Two screws from behind hold a truck's front cover at its console. Below that it comes free without tools: four pot magnets hold it to steel faces on the chassis. Design the piece that carries one magnet on the cover; that makes 1,200 a year.

The cover is ABS, 4 mm thick, and bowed in plan, with an inner radius of 2,996 mm. The magnet's axis lies 45 mm from the cover's centre line. There the cover's inside is 25.7 mm from the steel. The magnet is 25 mm across and 7 thick, pulls 200 N, and has an M6 stud 10 mm long. It must meet the steel flat.

A lamp's flange ends 26 mm from the centre line, and other fittings begin at 66. No screw may show on the outside. The cover is pulled off many times in the truck's life.

Between magnet and cover remain 25.7 − 7 = 18.7 mm, and a small bonded block fills them. ABS on ABS takes the same adhesive and leaves no mark outside.

The cover isn't parallel to the steel here: 45 mm out on a 2,996 mm radius it slopes by 0.9°. The block's bonded end is sawn at that angle, so it is 18.9 mm long on one side and 18.6 on the other, and the magnet sits flat. Turned over, the same block serves the other half of the cover.

It is 20 mm wide and 30 high. Pulling the cover off loads the bond with 200 N / 600 mm² = 0.33 MPa, and the width stays clear of lamp and fittings.

A hole 14 mm deep takes a threaded M6 insert set with heat, as a thread cut in plastic would wear. It is 8 mm wide, as the usual M6 insert asks: a hole of 7 mm would be 1 mm too tight, and the insert would push plastic up under the magnet. About 2.3 mm of solid plastic stays behind the drill's tip.

The part in build123d (millimetres):

```python
"""Panel block."""

import math
from functools import cache
from build123d import *

T8 = 7.94
FORMED_T = 4
FRONT_X = 318
BOW_R = 3000
SIDE_X = (-30, 280)
FACE_X = SIDE_X[1] + T8  # the front of the shelves, their tabs and the battery strap, on which the covers are fixed
MAGNET_H = 7
PANEL_BLOCK_Y = 45
SHELL_BLOCK = (25, 20, 40)


def path(points, closed=False):
    """Lines through (u, v) or (u, v, corner radius)."""
    at = [Vector(*p[:2]) for p in points]
    ends, edges = [], []
    for k, p in enumerate(points):
        if len(p) < 3 or not p[2]:
            ends.append((at[k], at[k]))
            continue
        a, b = (at[k - 1] - at[k]).normalized(), (at[(k + 1) % len(at)] - at[k]).normalized()
        half = math.acos(a.dot(b)) / 2
        ends.append((at[k] + a * (p[2] / math.tan(half)), at[k] + b * (p[2] / math.tan(half))))
        edges.append(Edge.make_three_point_arc(ends[k][0], at[k] + (a + b).normalized() * (p[2] / math.sin(half) - p[2]), ends[k][1]))
    edges += [Edge.make_line(a[1], b[0]) for a, b in zip(ends, ends[1:] + ends[:closed]) if (a[1] - b[0]).length > 1e-6]
    return Wire.combine(edges)[0]


def outline(points, plane=Plane.XY):
    """A sketch face on the plane, facing along its normal."""
    face = Face(path(points, closed=True))
    return plane * (face if face.normal_at().Z > 0 else -face)


BOW_X = FRONT_X - BOW_R


def bow(y, inset=0):
    """x of the bowed front."""
    return BOW_X + math.sqrt((BOW_R - inset) ** 2 - y * y)


INSERT_D = 8  # the hole that a heat-set M6 insert asks for
PANEL_BLOCK_X = FACE_X + MAGNET_H


@cache
def make_panel_block():
    """Carries a magnet at x = 0, with the magnet's axis on y = z = 0; its other end is cut to the bow."""
    w = SHELL_BLOCK[1] / 2
    with BuildPart() as part:
        extrude(outline([(0, -w), *[(bow(PANEL_BLOCK_Y + y, FORMED_T) - PANEL_BLOCK_X, y) for y in (-w, w)], (0, w)]), 15, both=True)
        revolve(outline([(0, 0), (0, INSERT_D / 2), (14, INSERT_D / 2), (16.4, 0)]), Axis.X, mode=Mode.SUBTRACT)
    return part.part


result = make_panel_block()
```
